Background: a milled, painted metal handle is screwed on the front edge of a spin coater's round glass lid. Something must lie between the two, so that the screws don't press metal on glass.

Measured from the lid's centre:

- The glass is 215 mm across and flat on top.
- The handle's flat foot is 41 mm wide and reaches from 95.5 to 111.5 mm in front, past the edge of the glass.
- Two M3 screws come up through the glass at x ±12, 98.5 mm in front.
- Once tightened, the foot must stand 0.4 mm above the glass, because the handle also lands on a stop when the lid shuts.
- The lid is opened by this handle with up to 15 N, in gloves that may carry acetone, isopropanol, PGMEA or photoresist.

We build 300 machines a year with one each.

Rubber suits this joint: it evens out the paint on the foot and spreads the screws' force over the glass. EPDM stands acetone and PGMEA, in which nitrile rubber would swell. It is laser-cut from 0.4 mm sheet, as thick as the gap asked for, because the screws hardly squeeze it. Solid rubber yields only by spreading sideways, and friction on both faces hinders that in so thin a layer: to squeeze a 0.5 mm sheet by one fifth would take over 10 kN, while two M3 screws give some 3 kN. On that sheet the foot would stand about 0.48 mm above the glass, 0.08 mm too high. The 0.4 mm sheet yields by only about 0.01 mm, so the foot stands at about 0.39 mm.

The pad is 40 mm wide and 10 mm deep, from 95.5 to 105.5 mm in front of the lid's centre. Its front corners then lie just inside the edge of the round glass, so the whole pad is supported although the foot reaches further. It is 0.5 mm narrower than the foot on each side, which leaves the squeezed rubber room to spread there without showing. At the rear it ends flush with the foot, and may show by less than 0.2 mm.

Two 3.4 mm holes let the M3 screws through and keep the pad in place, so it needs no glue.

CAD program (CadQuery, mm):

```python
"""Handle pad. Lies between the handle's foot and the glass. The origin lies on top of the glass, 121.5 mm in front of the lid's centre; y runs back towards that centre."""

import cadquery as cq

CLEAR = {2: 2.4, 3: 3.4, 4: 4.5, 5: 5.5}
PAD_L, PAD_T = 10, 0.4
HANDLE_Y = -121.5
HANDLE_W = 41
HANDLE_FOOT = 26
HANDLE_EDGE_R = 1.5
HANDLE_SCREWS = [(i * 12, -98.5) for i in (-1, 1)]

pad = (
    cq.Workplane("XY")
    .center(0, HANDLE_FOOT - PAD_L / 2)
    .rect(HANDLE_W - 1, PAD_L)
    .extrude(PAD_T)
    .edges("|Z")
    .fillet(HANDLE_EDGE_R)
    .faces(">Z")
    .workplane(origin=(0, 0, 0))
    .pushPoints([(x, y - HANDLE_Y) for x, y in HANDLE_SCREWS])
    .hole(CLEAR[3])
)

result = pad
```
